- Rear skin of a toy jet robot's fuselage and wings. Datum: ground z 0, centre line x = y = 0, rear +x; mm.
- Front shell meets it at x 0: half width 17.5 at z 20, 27.8 at z 50, 31.9 at z 90; top z 122. Screws 2.6 × 8 at y ±20.1, z 111.2 and y ±11.9, z 31.4.
- Wing covers, to y ±75, z 9.7 to 96.5: screws at (±47.2, 49.3), (±67.2, 27.6), (±24.9, 19.7).
- Turning nose: neck Ø21, collar Ø29 at z 113.4 to 119.2; click spring 28 × 5 × 1.3 at x 16.2.
- Fixed post 10 × 3.6, held at z 97.5 (waist 6.8) and 107.
- Reed head 9 × 0.9, x 3 to 13, y 18.3, z 71.
- Fin screws: z 30, 41.
- Arms 22 × 23, 69 long, hang from y ±50, z 135.
- Ankle axle ends, 6.3 square: y ±32.6 and ±61.8, z 20.
- Feet 24.8 wide, centred on y ±47.2, turn 90° on these axles; heel radius 23.8.
- Wing-tip tongues 2.2 × 18: z 29.5.
- 5.2 N m at the neck; 910 mm drop; 150,000 yearly.

Nearly everything meets this piece at x 0 or lies in it from the front, so it is one open ABS moulding drawn along x. Fuselage and wings in one piece leave no joint at the wing root. Walls are 2 mm in the body and 1.8 mm in the wings.

The neck's 5.2 N m lands on the top plate. It is 2.5 mm thick, has a 21.3 mm bore that the collar overlaps by 3.8 mm, and is backed by ribs. Two more slotted ribs take the post, with funnels because it goes in unseen.

Each arm gets a pocket 24.9 mm wide and 12.5 mm deep, which leaves 1 mm behind the arm. The reed's head is pressed into 0.82 mm slots, so it stays put during assembly. Screw bosses are 5.4 mm across with 2.1 mm pilot holes. The rim is notched for the ankle axles and the wing-tip tongues, which the wing covers then trap.

CAD program (build123d, mm):

```python
"""Back shell. The white back of the lower body, with the tops of both wings and their pockets."""

import functools
import math
from build123d import *

FRONT = -1
BACK = 1
LEFT = -1
RIGHT = 1
FAR = 45  # past any wall of a shell
WALL = 2.0
THIN_WALL = 1.8
THICK_WALL = 2.5
RIB = 1.3
DRAFT, SHUT_OFF = 0.6, 3.2  # on walls; on edges where the mould closes steel on steel
PLAY, SLIDE_PLAY, SEAT_PLAY = 0.15, 0.25, 0.1
LEAD, SMALL_LEAD, WIDE_LEAD = 0.4, 0.3, 0.8  # lead-in chamfers; the wide one where a piece goes in unseen
CLEAR_D = 3.0
PILOT_D = 2.1
WELL_D = 8.5
BOSS_D = 5.4
WELL_FLOOR = 1.7
PILOT_GRIP = 6.9
LEAF_LENGTH = 28
LEAF_T = 1.3
LEAF_SPAN = 24
LEAF_FORK = 1.0
BUMP_H = 1.2
PRELOAD = 0.35
NOTCH = 0.5
HULL = [(2, 3, 3), (4, 7, 6.8), (10, 12.3, 11.8), (20, 17.5, 17), (30, 21.7, 21.2), (40, 25.1, 24.4), (50, 27.8, 26.9), (60, 29.7, 28.9),
        (70, 31, 30.3), (80, 31.7, 31.1), (90, 31.9, 31.3), (100, 31.7, 31.3), (112, 30.8, 31.3), (126, 29.1, 31.1)]
CHEST_FULLNESS, CHEST_FROM, CHEST_TO = 2.9, 15, 95
BODY_TOP = 122
BODY_SCREWS = [(20.1, 111.2, 17), (11.9, 31.4, 12.5)]  # y, z, depth of the pilot hole
BODY_SCREW_X = 1.3
DECK_RIB_Y, DECK_TIE_Y, DECK_RIB_Z = (-9.2, 0, 9.2), 17.9, (110, 121)
AXLE_Z = 71
REED_Y = 18.3
REED_WIDTH = 3.5
REED_T = 0.9
REED_HEAD_X = (3, 13)
REED_HEAD_WIDTH = 9
REED_ROOM = 4
REED_PRESS = 0.08
CHIMNEY_HALF = REED_WIDTH / 2 + 0.8
WING_STATIONS = [(6, 96.5, 56), (31, 96.5, 56), (38, 90.7, 56), (62.9, 63, 56), (63.7, 57.1, 49.5), (77, 44.4, 37)]
WING_T, WING_THINS, WING_BELLY_Z = 12.4, 0.088, 26  # half thickness on the centre line, its loss a millimetre of span, and where it swells
WING_END, TRAILING_Z, TRAILING_T, TRAILING_R = 75, 9.7, 5.1, 1.2
WING_ROOT = [(7.5, 5), (8.5, 12), (18, 31), (22, 41), (26, 55), (28, 72), (28.5, 100)]  # inside the belly
WING_SCREWS, WING_SCREW_X = [(47.2, 49.3), (67.2, 27.6), (24.9, 19.7)], -3.6
POCKET_Y, POCKET_Z, POCKET_ROOF, POCKET_CHAMFER = (37.6, 62.3), (55.7, 91.3), 12.5, 3
POCKET_CHEEK = [(-7.4, 55.8), (-7.4, 65), (-7.4, 74), (-6.5, 85), (-4, 91.2)]
POCKET_LIP_H, POCKET_LIP_Z = 0.4, 88
ROOF_RIB_Y, ROOF_RIB_Z, ROOF_RIB_R = (41.4, 44.6, 55.3, 58.5), (60, 86), 0.9
CUTOUT_HALF, CUTOUT_TOP = 12.8, 44.3
TIP_Z = 29.5
TONGUE_HALF = 9
TONGUE_T = 2.2
FIN_T = 7
FIN_WALL = 1.6
FIN_SCREWS, FIN_KEY = [(17, 30, 21), (20.7, 41, 11.5)], (13, 22)  # x, z, depth of the pilot hole
NECK_R = 10.5
COLLAR_R = 14.5
COLLAR_Z = (113.4, 119.2)
POST_HALF = 5
POST_T = 3.6
POST_WAIST = 3.4
POST_RIB_Z = (97.5, 107)
POST_RIB_HALF = 9
POST_KEY_X = -3.6
ARM_EDGE_R = 0.8
FOOT_Y = 47.2
ANKLE_Z = 20
ANKLE_HALF = 16.6
ANKLE_FLAT = 3.15
ANKLE_PAD = 5.5
BASE = (Align.CENTER, Align.CENTER, Align.MIN)


def tan(degrees):
    return math.tan(math.radians(degrees))


def about(centre, half):
    return centre - half, centre + half


def grown(span, by):
    return span[0] - by, span[1] + by


def sided(span, side):
    return tuple(sorted(side * v for v in span))


def block(x, y, z, along="X", draft=DRAFT):
    """A box that narrows along one axis from the first value of that span to the second; a negative draft widens it."""
    spans, k = (x, y, z), "XYZ".index(along)
    start, end = spans[k][::1 if draft >= 0 else -1]
    grow = 2 * abs(end - start) * tan(max(-draft, 0))
    centre = [start if i == k else sum(span) / 2 for i, span in enumerate(spans)]
    units = [Vector(1, 0, 0), Vector(0, 1, 0), Vector(0, 0, 1)] * 2
    first, second = (spans * 2)[k + 1:k + 3]
    with BuildPart() as box:
        with BuildSketch(Plane(centre, x_dir=units[k + 1], z_dir=units[k] * math.copysign(1, end - start))):
            Rectangle(abs(first[1] - first[0]) + grow, abs(second[1] - second[0]) + grow)
        extrude(amount=abs(end - start), taper=abs(draft))
    return box.part


def rib(x, y, z, along="X"):
    """A rib, sized at its tip, that widens toward its root."""
    return block(x, y, z, along, -DRAFT)


def half_slab(side, z, y=(-99, 99), past=0):
    """One side of the seam between two heights, with their draft."""
    return block((-side * past, side * FAR), y, z)


def peg(plane, d, length, draft=DRAFT):
    """A round pin that stands on the plane, and widens by the draft."""
    with BuildPart(plane) as pin:
        if draft:
            Cone(d / 2, d / 2 + length * tan(draft), length, align=BASE)
        else:
            Cylinder(d / 2, length, align=BASE)
    return pin.part


def dowel(plane, d, length=FAR, draft=DRAFT, lead=LEAD):
    """A pin whose narrow end is chamfered."""
    with BuildPart() as pin:
        add(peg(plane, d, length, draft))
        chamfer(pin.edges().filter_by(GeomType.CIRCLE).sort_by(SortBy.RADIUS)[0], lead)
    return pin.part


def drum_z(r, z):
    return peg(Plane((0, 0, z[0]), x_dir=(0, 1, 0), z_dir=(0, 0, 1)), 2 * r, z[1] - z[0], 0)


def facing(x, y, z, side):
    return Plane((x, y, z), x_dir=(0, 0, 1), z_dir=(side, 0, 0))


def turned(points, side):
    """A body of revolution about z through (radius, height) points, for the shell on that side."""
    with BuildPart() as spun:
        with BuildSketch(Plane((0, 0, 0), x_dir=(-side, 0, 0), z_dir=(0, side, 0))):
            with BuildLine():
                skin = Spline(*points)
                Polyline(skin @ 1, (0, (skin @ 1).Y), (0, (skin @ 0).Y), skin @ 0)
            make_face()
        revolve(axis=Axis.Z)
    return spun.part


def beyond_floor(seat, depth=0):
    return Plane(seat.origin - seat.z_dir * (WELL_FLOOR + depth), x_dir=seat.x_dir, z_dir=-seat.z_dir)


def boss(seat):
    return dowel(beyond_floor(seat), BOSS_D, lead=SMALL_LEAD)


def pilot_hole(seat, depth):
    """Drafted; it has its size half way along the thread."""
    with BuildPart() as hole:
        add(peg(beyond_floor(seat), PILOT_D + PILOT_GRIP * tan(DRAFT), depth, -DRAFT))
        add(peg(beyond_floor(seat, -0.2), PILOT_D + 1, 0.8, -35))
    return hole.part


BODY_SEATS = [(facing(BODY_SCREW_X, s * y, z, FRONT), depth) for y, z, depth in BODY_SCREWS for s in (LEFT, RIGHT)]
WING_SEATS = {s: [facing(WING_SCREW_X, s * y, z, FRONT) for y, z in WING_SCREWS] for s in (LEFT, RIGHT)}
FIN_SEATS = [(facing(x, 0, z, FRONT), depth) for x, z, depth in FIN_SCREWS]
LEAF_REACH = LEAF_T + BUMP_H - PRELOAD - NOTCH
SWIVEL_LEAF = Plane((COLLAR_R + LEAF_REACH, 0, sum(COLLAR_Z) / 2), x_dir=(0, 1, 0), z_dir=(-1, 0, 0))


def leaf_seats(leaf, depth):
    """Two stepped ribs that carry the ends of a click spring and stand in its forks."""
    fork, end = LEAF_LENGTH / 2 - LEAF_FORK + SEAT_PLAY, LEAF_LENGTH / 2 + 0.6
    with BuildPart() as seats:
        for s in (-1, 1):
            add(rib(sided((LEAF_SPAN / 2, end), s), about(0, RIB / 2), (LEAF_T, -depth), "Z"))
        add(block(about(0, fork), about(0, RIB), (0, 2 * LEAF_T), "Z", 0), mode=Mode.SUBTRACT)
    return leaf.location * seats.part


def hull_rows(inset):
    """Height, half width and belly depth at even steps, inset from the skin."""
    guide, rows = Edge.make_spline([Vector(depth, half, z) for z, half, depth in HULL]), []
    for k in range(25):
        point, way = guide.position_at(k / 24), guide.tangent_at(k / 24)
        lean = math.atan2(way.Y, way.Z)
        rows.append((point.Z + inset * math.sin(lean), point.Y - inset * math.cos(lean), point.X - inset * math.cos(lean)))
    return rows


def belly_section(z, half, depth, past):
    """Round at the tail, full and flat at the chest."""
    blend = min(max((z - CHEST_FROM) / (CHEST_TO - CHEST_FROM), 0), 1)
    power, points = 2 + (CHEST_FULLNESS - 2) * blend * blend * (3 - 2 * blend), []
    for k in range(15):
        c, s = math.cos(math.pi * k / 14), math.sin(math.pi * k / 14)
        reach = (abs(c) ** power + abs(s) ** power) ** (-1 / power)
        points.append(Vector(past - (depth + past) * s * reach, (half - depth * s * reach * tan(1)) * c * reach, z))
    step = (points[1] - points[0]).length
    skin = Edge.make_spline(points, [Vector(way, -tan(1), 0) * step for way in (-1, 1)], parameters=list(range(15)), scale=False)
    return Wire([skin, Edge.make_line(points[-1], points[0])])


@functools.cache
def hull(side, inset=0):
    """The lower body on one side of the seam, or the room inside it."""
    rows, past = hull_rows(inset), 0.5 if inset else 0
    if side == FRONT:
        solid = Solid.make_loft([belly_section(*row, past + 0.5) for row in rows])
    else:
        solid = turned([(half, z) for z, half, _ in rows], side)
    return solid & half_slab(side, (-FAR, BODY_TOP - inset * THICK_WALL / WALL), past=past)


@functools.cache
def aerofoil(side, inset=0):
    """The uncut left wing on one side of the seam."""
    past, tail = 0.5 if inset else 0, TRAILING_Z + inset
    with BuildPart() as wing:
        for y, lead, flat in WING_STATIONS:
            low, high, lead = TRAILING_T - inset * 0.85, WING_T - WING_THINS * y - inset, lead - 1.4 * inset
            with BuildSketch(Plane.XZ.offset(y)):
                with BuildLine():
                    edge = Line((-side, tail), (side * (low - TRAILING_R), tail + low * tan(SHUT_OFF)))
                    corner = Bezier(edge @ 1, (side * low, (edge @ 1).Y), (side * low, tail + TRAILING_R))
                    face = Bezier(corner @ 1, (side * high, WING_BELLY_Z), (side * high, flat))
                    front = Bezier(face @ 1, (side * high, flat + 0.62 * (lead - flat)), (side * high * 0.72, lead), (-side, lead))
                    Line(front @ 1, edge @ 0)
                make_face()
        loft(ruled=True)
        add(half_slab(side, (0, BODY_TOP), y=(inset - WING_END, FAR), past=past), mode=Mode.INTERSECT)
    return wing.part


def wing_root(inset):
    """What lies inboard of the root wall of a wing cover."""
    with BuildPart() as root:
        with BuildSketch(Plane.YZ.offset(-FAR / 3)):
            Polygon((FAR, WING_ROOT[0][1]), (FAR, WING_ROOT[-1][1]), *[(-y - inset, z) for y, z in WING_ROOT[::-1]], align=None)
        extrude(amount=FAR / 2, taper=DRAFT)
    return root.part


@functools.cache
def wing(side, inset=0):
    """The left wing on one side of the seam, without its pocket and the cut-out for the foot; or the room inside it."""
    with BuildPart() as panel:
        add(aerofoil(side, inset))
        add(rib((-side, side * FAR), about(-FOOT_Y, CUTOUT_HALF + inset), (0, CUTOUT_TOP + inset)), mode=Mode.SUBTRACT)
        span = (-POCKET_Y[1] - WALL / 2 - 1.5 * inset, inset - POCKET_Y[0]) if inset or side == FRONT else (-POCKET_Y[1] - WALL / 2, -POCKET_Y[0])
        add(rib((-side, side * FAR), span, (POCKET_Z[0] - inset, BODY_TOP)), mode=Mode.SUBTRACT)
        if side == FRONT:
            add(wing_root(inset), mode=Mode.SUBTRACT)
    return panel.part


def wing_notches(side, grow=0):
    """Seats in the rim for the flats of the ankle axle and the tongue of the tip."""
    return [block((side * (ANKLE_FLAT + SEAT_PLAY / 2 + grow), -side), about(-FOOT_Y, ANKLE_HALF + 0.4), about(ANKLE_Z, ANKLE_FLAT + SEAT_PLAY / 2 + grow), draft=-SHUT_OFF),
            block((-side, side * (TONGUE_T / 2 + SEAT_PLAY + grow)), about(-WING_END, 2 * WALL), about(TIP_Z, TONGUE_HALF + PLAY + grow), draft=3)]


def ankle_pads(side):
    """They lengthen the seats of the ankle axle."""
    return [rib((0, side * FAR), sorted(s * y - FOOT_Y for y in (CUTOUT_HALF + 1, ANKLE_HALF)), about(ANKLE_Z, ANKLE_PAD)) for s in (LEFT, RIGHT)]


def pocket_block(low, proud=0):
    """The outside of a pocket from that height up to its mouth."""
    with BuildPart() as box:
        add(block((0, POCKET_ROOF + WALL + proud), grown(sided(POCKET_Y, LEFT), WALL + SEAT_PLAY + proud), (low, POCKET_Z[1])))
        split(bisect_by=Plane((-0.1, 0, POCKET_Z[1]), z_dir=(tan(SHUT_OFF), 0, 1)), keep=Keep.BOTTOM)
        if not proud:
            chamfer(box.faces().sort_by(Axis.X)[-1].edges().sort_by(Axis.Z)[0], POCKET_CHAMFER)
        fillet(box.edges().filter_by(lambda e: e.center().X > 1), ARM_EDGE_R)
    return box.part


def pocket_box():
    """With a rounded lip round its mouth and four ribs on its roof."""
    with BuildPart() as box:
        add([pocket_block(POCKET_Z[0] - WALL), pocket_block(POCKET_LIP_Z, POCKET_LIP_H)])
        with Locations(*[(POCKET_ROOF + WALL - ROOF_RIB_R / 3, -y, sum(ROOF_RIB_Z) / 2) for y in ROOF_RIB_Y]):
            Cylinder(ROOF_RIB_R, ROOF_RIB_Z[1] - ROOF_RIB_Z[0])
    return box.part


def pocket_room(grow=0):
    floor, top = POCKET_Z[0] - grow, POCKET_Z[1] + WALL
    with BuildPart() as room:
        add(block((-1, POCKET_ROOF + grow), grown(sided(POCKET_Y, LEFT), grow + SEAT_PLAY), (floor - PLAY, top)))
        chamfer(room.faces().sort_by(Axis.X)[-1].edges().sort_by(Axis.Z)[0], POCKET_CHAMFER * 0.6)
    return room.part


def cheek():
    """The pocket's outer wall and its lip run on past the seam."""
    inner, outer = -POCKET_Y[1] - SEAT_PLAY, -POCKET_Y[1] - WALL - SEAT_PLAY
    with BuildPart() as lip:
        add(half_slab(FRONT, (POCKET_LIP_Z, POCKET_Z[1] + SEAT_PLAY), y=(outer - POCKET_LIP_H, inner - WALL / 2)))
        fillet(lip.edges().filter_by(lambda e: e.center().Y < outer and -FAR + 1 < e.center().X < -1), POCKET_LIP_H)
    with BuildPart() as wall:
        with BuildSketch(Plane.XZ.offset(POCKET_Y[1] - 1)):
            with BuildLine():
                edge = Spline(*POCKET_CHEEK)
                Polyline(edge @ 1, (0, POCKET_Z[1]), (0, POCKET_Z[0]), edge @ 0)
            make_face()
        extrude(amount=2 * WALL, dir=(0, -1, 0))
        add(half_slab(FRONT, (0, BODY_TOP), y=(outer, inner)) + lip.part, mode=Mode.INTERSECT)
    return wall.part


def both_wings(shapes):
    return [*shapes, *[shape.mirror(Plane.XZ) for shape in shapes]]


def swivel_bore(grow=0):
    return drum_z(NECK_R + PLAY + grow, (BODY_TOP - 2 * WALL, BODY_TOP + 1))


def post_ribs(side):
    """Two slotted ribs with funnels, which key the centre post; the lower one stands in its waist."""
    with BuildPart() as ribs:
        for z, half in zip(POST_RIB_Z, (POST_WAIST, POST_HALF)):
            add(rib((side * SEAT_PLAY, side * FAR), about(0, POST_RIB_HALF), about(z, RIB / 2)))
            add(post_slot(side, half, about(z, WALL)), mode=Mode.SUBTRACT)
            add(block((0, side * (WIDE_LEAD + 2 * SEAT_PLAY)), about(0, half + WIDE_LEAD + 2 * SEAT_PLAY), about(z, WALL), draft=45), mode=Mode.SUBTRACT)
    return ribs.part


def deck_ribs(side, start, tie_start):
    """They hold the top of the body down when the nose is levered."""
    return ([rib((side * start, side * FAR), about(y, RIB / 2), DECK_RIB_Z) for y in DECK_RIB_Y]
            + [rib((side * tie_start, side * FAR), about(s * DECK_TIE_Y, RIB / 2), (BODY_SCREWS[0][1], DECK_RIB_Z[1])) for s in (LEFT, RIGHT)])


def post_slot(side, half, z, grow=0):
    """Only the slots in front have a notch for the post's key, so that the face can't look backward."""
    with BuildPart() as slot:
        add(block((-side, side * (POST_T / 2 + SEAT_PLAY + grow)), about(0, half + SEAT_PLAY + grow), z, draft=0))
        if side == FRONT:
            add(block((0, POST_KEY_X - SLIDE_PLAY - grow), about(0, RIB / 2 + LEAD + grow), z, draft=0))
    return slot.part


def reed_seat():
    """Two slotted ribs that grip the reed's head; the belly's chimney closes over it and keeps it in."""
    start, floor, half = REED_HEAD_X[0] + SEAT_PLAY, REED_HEAD_X[1], (REED_T - REED_PRESS) / 2
    with BuildPart() as seat:
        for s in (LEFT, RIGHT):
            add(rib((start, FAR), about(REED_Y + s * (CHIMNEY_HALF + RIB / 2), RIB / 2), about(AXLE_Z, REED_ROOM)))
        with BuildSketch(Plane((0, REED_Y, AXLE_Z), x_dir=(1, 0, 0), z_dir=(0, -1, 0))):
            Polygon((floor, 0), (floor, half), (start + WIDE_LEAD, half), (0, half + WIDE_LEAD + start), (0, 0), align=None)
            mirror(about=Plane.XZ)
        extrude(amount=REED_HEAD_WIDTH, both=True, mode=Mode.SUBTRACT)
    return seat.part


def fin_key():
    """A ridge on the back that stands in the hollow of the fin."""
    return block((0, FAR), about(0, FIN_T / 2 - FIN_WALL), FIN_KEY) & hull(BACK, -THIN_WALL)


def fin_sockets(grow=0):
    return [peg(beyond_floor(seat, -grow), BOSS_D + 2 * (PLAY + grow), 4 * WALL) for seat, _ in FIN_SEATS]


with BuildPart() as fittings:
    add([boss(seat) for seat, _ in BODY_SEATS])
    for seat, _ in BODY_SEATS:
        _, y, z = seat.origin
        add(rib((BODY_SCREW_X + 3 * WALL, FAR), sorted((y, math.copysign(FAR, y))), about(z, RIB / 2)))
    add(post_ribs(BACK))
    add(deck_ribs(BACK, SWIVEL_LEAF.origin.X + THIN_WALL, BODY_SCREW_X + WELL_FLOOR + THIN_WALL))
    add(leaf_seats(SWIVEL_LEAF, FAR / 2))
    for s in (LEFT, RIGHT):
        add(rib((SWIVEL_LEAF.origin.X + SEAT_PLAY, FAR), sided((LEAF_LENGTH / 2 - 1, FAR), s), about(SWIVEL_LEAF.origin.Z, RIB / 2 + 0.05)))
    add(reed_seat())
    add([peg(beyond_floor(seat, -WELL_FLOOR), WELL_D + 0.4, FAR / 2) for seat, _ in FIN_SEATS])
    add(hull(BACK, WALL / 2), mode=Mode.INTERSECT)
with BuildPart() as wing_bosses:
    add([boss(seat) for seat in WING_SEATS[LEFT]])
    y, z = WING_SCREWS[0]
    add(rib((0, FAR), about(-y, BOSS_D / 2 - 0.5), (CUTOUT_TOP + 1, z)))
    add(ankle_pads(BACK))
    add(aerofoil(BACK, THIN_WALL / 2) + block((-FAR, 0), (-WING_END, 0), (0, BODY_TOP)), mode=Mode.INTERSECT)
with BuildPart() as shell:
    add(hull(BACK))
    add(fin_key())
    add(both_wings([wing(BACK), pocket_box()]))
    add(hull(BACK, WALL), mode=Mode.SUBTRACT)
    add(both_wings([wing(BACK, THIN_WALL), pocket_room()]), mode=Mode.SUBTRACT)
    add([fittings.part, *both_wings([wing_bosses.part, cheek()])])
    add([swivel_bore(), *both_wings(wing_notches(BACK))], mode=Mode.SUBTRACT)
    add([pilot_hole(seat, depth) for seat, depth in BODY_SEATS], mode=Mode.SUBTRACT)
    add([pilot_hole(seat, PILOT_GRIP) for s in (LEFT, RIGHT) for seat in WING_SEATS[s]], mode=Mode.SUBTRACT)
    add([*fin_sockets(), *[peg(seat.offset(-WALL), CLEAR_D, 2 * WALL, 0) for seat, _ in FIN_SEATS]], mode=Mode.SUBTRACT)

result = shell.part
```
